- Upright that holds a camera over a conveyor; 100 a year.
- Datum: its lower end and its axis; x toward the camera.
- Below: a steel foot plate, 125 mm square and 10 mm thick, joined for good.
- Side arm: a square steel tube, 45 × 45 × 3 mm, level, its axis at z = 929.5 mm. It is joined for good to the side that faces +x.
- Arm, bracket and camera together pull with 3 N m.
- A 5.2 mm data cable comes through the arm and runs down out of sight. It leaves on the far side at z = 60 mm, through a rubber grommet made for a 16 mm hole.
- The fitter has to catch the cable where arm and upright meet.
- On each of the two sides beside the arm: an M4 × 6 screw at z = 929.5 mm, and above it an 8 mm hole at z = 940 mm.
- The picture must not shift: allow 0.1 mm of lean at the top.
- Room above: up to z = 1,100 mm.

The cable wants a hollow post, and the arm wants a flat side to be welded to. Square tube gives both. I take the arm's section, 45 × 45 × 3 mm in S235, so their sides line up.

The length is 952 mm, which brings the top level with the arm's upper side. Under 3 N m the top leans by 3,000 × 952² / (2 × 210,000 × 138,000) = 0.05 mm.

A 24 mm hole opens into the arm. Opposite it, a 20 mm hole lets the fitter reach the cable and turn it downward. The way out is a 16 mm hole at z = 60 mm, for the grommet. Each of the head's other two sides has an 8 mm hole above an M4 thread.

The tube is sawn, then drilled and tapped. Plain drilled holes would have sharp edges, which would cut the cable's jacket and the fitter's finger. So the edges of the 24, 20, 16 and 8 mm holes are broken by 0.3 mm, inside and outside, before arm and foot are welded on and shut off the way to them. The tube is too long for our tumbler, so the open top is dressed by hand with the weld, before powder coating.

The model, in build123d:

```python
"""Camera post."""

import functools
from typing import NamedTuple
from build123d import *

CUT = Mode.SUBTRACT
COARSE = {3: 0.5, 4: 0.7, 5: 0.8, 6: 1.0, 8: 1.25}  # ISO 261 pitches
EDGE_BREAK = 0.3  # on cut edges that a hand or the cable meets
HANGING = (Align.CENTER, Align.CENTER, Align.MAX)


def both(v):
    return (-v, v)


class Holes(NamedTuple):
    """Like holes that enter the plane `face` at `spots` and run `depth` against its normal."""
    face: Plane
    spots: list
    d: float
    depth: float
    tap: float = 0  # length of thread
    ream: bool = False
    pitch: float = 0  # if not coarse
    sink: float = 0  # diameter of a countersink
    well: tuple = ()  # diameter and depth of a counterbore

    def seats(self, lift=0):
        """Where a screw stands over each hole, `lift` above the face."""
        return [self.face.location * Pos(x, y, lift) for x, y in self.spots]

    def threads(self):
        return [{"male": False, "d": self.d, "pitch": self.pitch or COARSE[self.d], "from": tuple(a.position), "to": tuple(b.position)}
                for a, b in zip(self.seats(), self.seats(-self.tap))]


def end_face(x, way):
    """An upright face at x that looks along `way`; its second coordinate is z."""
    return Plane((x, 0, 0), (0, way, 0), (way, 0, 0))


def side_face(y, way):
    return Plane((0, y, 0), (-way, 0, 0), (0, way, 0))


def drill(*sets):
    for holes in sets:
        with Locations(*holes.seats()):
            Cylinder(holes.d / 2, holes.depth, align=HANGING, mode=CUT)
            if holes.sink:
                Cone(holes.d / 2, holes.sink / 2, (holes.sink - holes.d) / 2, align=HANGING, mode=CUT)
            if holes.well:
                Cylinder(holes.well[0] / 2, holes.well[1], align=HANGING, mode=CUT)


GROMMET_D = 16
POST_W = 45
POST_WALL = 3
POST_H = 962
POST_FOOT_T = 10


class Tube(NamedTuple):
    w: float
    h: float
    wall: float
    length: float

    def section(self):
        return {"type": "box", "w": self.w, "h": self.h, "wall": self.wall, "r": 2 * self.wall}


def box_tube(size, *holes):
    """A length of hollow section, standing on z = 0."""
    with BuildPart() as tube:
        with BuildSketch():
            RectangleRounded(size.w, size.h, 2 * size.wall)
            RectangleRounded(size.w - 2 * size.wall, size.h - 2 * size.wall, size.wall, mode=CUT)
        extrude(amount=size.length)
        drill(*holes)
    return tube.part


CAMERA_POST = Tube(POST_W, POST_W, POST_WALL, POST_H - POST_FOOT_T)
BOOM_Z = POST_H - POST_W / 2
POST_OUTLET_Z = 60
POST_HOLES = (Holes(end_face(POST_W / 2, 1), [(0, BOOM_Z - POST_FOOT_T)], 24, POST_WALL), Holes(end_face(-POST_W / 2, -1), [(0, POST_OUTLET_Z)], GROMMET_D, POST_WALL))  # cable ways
POST_HEAD_HOLES = (Holes(end_face(-POST_W / 2, -1), POST_HOLES[0].spots, 20, POST_WALL), *(Holes(side_face(way * POST_W / 2, way), [(0, CAMERA_POST.length - 12)], 8, POST_WALL) for way in both(1)))
POST_HEAD_TAPS = [Holes(side_face(way * POST_W / 2, way), POST_HOLES[0].spots, 4, POST_WALL, POST_WALL) for way in both(1)]


@functools.cache
def make_camera_post():
    with BuildPart() as post:
        add(box_tube(CAMERA_POST, *POST_HOLES, *POST_HEAD_HOLES, *POST_HEAD_TAPS))
        rims = post.edges().filter_by(GeomType.CIRCLE).filter_by(lambda e: e.length > 20)  # leaves out the tube's corners and the threads
        chamfer(rims, EDGE_BREAK)  # inside and outside, before welding
    return post.part


result = make_camera_post()
```
